Behind the chamber of a hot food cabinet there is a narrow space that needs insulating. The datum is the hot wall's outer face and its top edge.

- Hot wall at 85 °C, kitchen at 20 °C. No more than 110 W may pass through this area.
- The outer back stands 37 mm from the hot wall.
- Seven wires, 2.6 mm thick, come over the top edge and run down against the outer back. They need 10 mm of depth and must not be pressed against the hot wall.
- They enter a grommet in the hot wall that begins 1,541 mm below the top edge. It must stay free.
- Folded edges at both sides leave 594 mm between them.
- 2,000 a year.

The wires decide the thickness. Of 37 mm they need 10, so a 25 mm blanket fits and leaves 12 mm for them. It also keeps them off the hot wall all the way down.

The blanket measures 588 x 1,524 mm, or 0.9 m². With foam at about 0.04 W/mK the loss is 0.9 x 0.04 / 0.025 x 65 = 94 W, inside the 110 W allowed.

I choose melamine foam, which stands the wall's temperature and is light enough to be glued to it. The width leaves 3 mm at each folded edge, so the sheet goes in without being crushed. The lower end stops 17 mm above the grommet. It is a plain rectangle, cut to length from the blanket, with no holes to line up.

The part in CadQuery (millimetres):

```python
"""Back insulation. z = 0 lies on the hot wall; the origin is the blanket's centre, 762 mm below the wall's top edge."""

import cadquery as cq

BLANKET = 25
LINER_X = 298
FLOOR = 224
LINER_TOP = 1738

BACK_BLANKET = (2 * LINER_X - 8, LINER_TOP - FLOOR + 10)

result = cq.Workplane("XY").box(*BACK_BLANKET, BLANKET, centered=(True, True, False))
```
